Small driving pulley for the roll axis of a robot, 4,000 a year. It sits on a servo motor's shaft that points down.

Datum: the shaft's end, z toward the motor. The shaft is Ø8 with a flat 0.5 mm deep and is 25 mm long to the motor's mounting face. A plate covers everything above z = 21.

The belt is 3GT, 9 mm wide, 75 teeth, and runs at z = 9.5 to 18.5. The large pulley has 64 teeth and two flanges, 44.5 mm away. The motor gives 0.96 N m at peak and 5,000 rpm.

At assembly the motor comes down from above with this pulley already on it, into a belt that hangs on the large pulley. The fastening has to be reachable before that, and must not slip when the drive reverses.

Belt length and distance call for 20 teeth. At 0.96 N m they see 0.96 / 0.00955 = 100 N, shared by about seven teeth in mesh. Toothed 6061 bar is strong enough and leaves only turning, reaming and two threads.

The pulley is lowered into a hanging belt, so it has no flanges; the large pulley guides the belt. The teeth are 10 mm long, from z = 9 to 19, half a millimetre beyond the belt at each edge and 2 mm below the plate.

The 9 mm of shaft below the belt take the hub. At Ø15.6 it is smaller than the tooth roots, so it enters the belt first without catching. Two M4 set screws sit in it 4.5 mm from the end, at right angles. One bears on the shaft's flat, which resists reversing; the other presses the bore against the shaft.

CAD program (CadQuery, mm):

```python
"""J4 motor pulley."""

import math
import cadquery as cq

LEAD_IN = 0.4
SHAFT_D, SHAFT_LENGTH = 8, 25
BELT_PITCH = 3
PITCH_LINE = 0.38
TOOTH_DEPTH, TOOTH_NOSE_R, TOOTH_FLANK_R, TOOTH_ROOT_R, TOOTH_PLAY = 1.14, 0.85, 1.52, 0.25, 0.03  # the 3GT tooth, and its play in a pulley's groove
TEETH = 20
TIP_R = round(TEETH * BELT_PITCH / math.tau - PITCH_LINE, 2)
BELT_WIDTH, BELT_LOW = 9, 284.5  # low is the height of the belt's lower edge
J4_PLATE_Z = 296
PLATE_T = 4
ROLL_HUB_D = 15.6
SET_SCREW_D = 4
SET_SCREW_RISE = 4.5
ROLL_Z = J4_PLATE_Z + PLATE_T - SHAFT_LENGTH


def polar(radius, angle):
    return radius * math.cos(angle), radius * math.sin(angle)


def turned_by(point, angle):
    x, y = point
    return x * math.cos(angle) - y * math.sin(angle), x * math.sin(angle) + y * math.cos(angle)


def pulley_bar():
    """The section of 3GT pulley bar: each groove is a round bottom between two flank arcs, rounded over into the lands."""
    nose, flank, sunk = TOOTH_NOSE_R + TOOTH_PLAY, TOOTH_FLANK_R + TOOTH_PLAY, TOOTH_DEPTH - TOOTH_NOSE_R
    aside = math.sqrt((flank - nose) ** 2 - sunk**2)
    turn = math.atan2(sunk, aside)

    # the rounding touches the land from inside and the flank arc from outside
    reach, round_r = math.hypot(TIP_R, aside), TIP_R - TOOTH_ROOT_R
    land = math.acos((reach**2 + round_r**2 - (flank + TOOTH_ROOT_R) ** 2) / (2 * reach * round_r)) - math.atan2(aside, TIP_R)
    round_x, round_y = polar(round_r, land)
    share = flank / (flank + TOOTH_ROOT_R)

    upper = [
        (TIP_R - flank * math.sin(turn), flank * math.cos(turn) - aside),
        (TIP_R + (round_x - TIP_R) * share, (round_y + aside) * share - aside),
        polar(TIP_R, land),
    ]
    lower = [(x, -y) for x, y in reversed(upper)]

    step = math.tau / TEETH
    section = cq.Workplane("XY").moveTo(*polar(TIP_R, land - step))
    for k in range(TEETH):
        angle = k * step
        section = section.threePointArc(polar(TIP_R, angle - step / 2), turned_by(lower[0], angle))
        for point in lower[1:] + upper:
            section = section.tangentArcPoint(turned_by(point, angle), relative=False)
    return section.close()


# From z = 0, which is set flush with the end of the motor's shaft: the hub, then the teeth, close under the motor's bearing.
teeth_z = BELT_LOW - 0.5 - ROLL_Z
teeth_length = BELT_WIDTH + 1

teeth = pulley_bar().extrude(teeth_length).translate((0, 0, teeth_z))
bore = cq.Workplane("XY").circle(SHAFT_D / 2).extrude(teeth_z + teeth_length)

pulley = (
    cq.Workplane("XY")
    .circle(ROLL_HUB_D / 2)
    .extrude(teeth_z)
    .faces("<Z")
    .chamfer(LEAD_IN)
    .union(teeth)
    .cut(bore)
    .edges("%CIRCLE")
    .filter(lambda e: abs(e.radius() - SHAFT_D / 2) < 1e-4)
    .chamfer(LEAD_IN)
)

# set screws, on +x and -y
for plane in ("YZ", "XZ"):
    pulley = pulley.cut(
        cq.Workplane(plane, origin=(0, 0, SET_SCREW_RISE)).circle(SET_SCREW_D / 2).extrude(ROLL_HUB_D / 2 + 1)
    )

result = pulley
```
